This upright stands on each side of a small crawler's engine bay, partway along the hood. Its lower end sits on a 40 × 40 mm steel foot, and 471 mm above that a 40 mm square cross tube rests on its top. On the right, two 40 mm square rails meet its front and rear faces, centred 158 mm up; on the left, an arm of the same section meets its outer face 349 mm up. The hood's side lies flat against the outer face and is held by one M6 screw, 423 mm up on the centre line. Battery and fuel tank put 200 N on the right post, 100 mm outboard, and shaking may make that five times as much. Left and right should be the same part, 800 a year.

The foot and the tubes that meet it are all 40 mm square, so a 40 × 40 × 3 mm tube in S235 lines up flush with them and welds to them directly. The hood then lies flat on it, once the weld across the top of the outer face is ground flush: the hood covers that seam.

Strength is no problem. Five times 200 N at 100 mm is 100 N m, and the tube's 4,800 mm³ turns that into 21 MPa. The 3 mm wall is there for easy welding and to hold a thread insert.

The post is sawn square to 471 mm. It has a single hole, 9 mm, 423 mm up in one face only, which takes a rivet nut for the M6 screw. The hole is drilled in a jig, and the welding fixture holds the post by a pin in it, as the hood's 6.6 mm hole gives the screw only 0.3 mm each way. So the hood fits without filing.

As the hole lies on the centre line, the right post turned half round becomes the left one. One length and one jig cover both sides.

CAD program (CadQuery, mm):

```python
"""Middle post. It is drawn lying along X, its lower end at X = 0 and its outer face towards +Y."""

import cadquery as cq

BEAM_TOP = 170
RAIL = 60
DECK = BEAM_TOP + RAIL
TUBE, TUBE_WALL, FOOT_T, SHEET = 40, 3, 12, 2
RIVET_NUTS = {5: (7, 9.5), 6: (9, 11.2)}  # by thread: hole in the tube, depth once set
HOOD_TOP = 755
TOP_RAIL_Z = HOOD_TOP - SHEET - TUBE / 2
POST_TOP = TOP_RAIL_Z - TUBE / 2
SIDE_SCREW_Z = 665


def square_tube(w, h, wall, length):
    """Hollow section along X."""
    outside = cq.Workplane("YZ").rect(w, h).extrude(length).edges("|X").fillet(1.5 * wall)
    inside = cq.Workplane("YZ").rect(w - 2 * wall, h - 2 * wall).extrude(length).edges("|X").fillet(wall / 2)
    return outside.cut(inside)


length = POST_TOP - DECK - FOOT_T
screw_x = SIDE_SCREW_Z - DECK - FOOT_T

rivet_nut_hole = (
    cq.Workplane("XZ", origin=(screw_x, TUBE / 2, 0))
    .circle(RIVET_NUTS[6][0] / 2)
    .extrude(12)
)

result = square_tube(TUBE, TUBE, TUBE_WALL, length).cut(rivet_nut_hole)
```
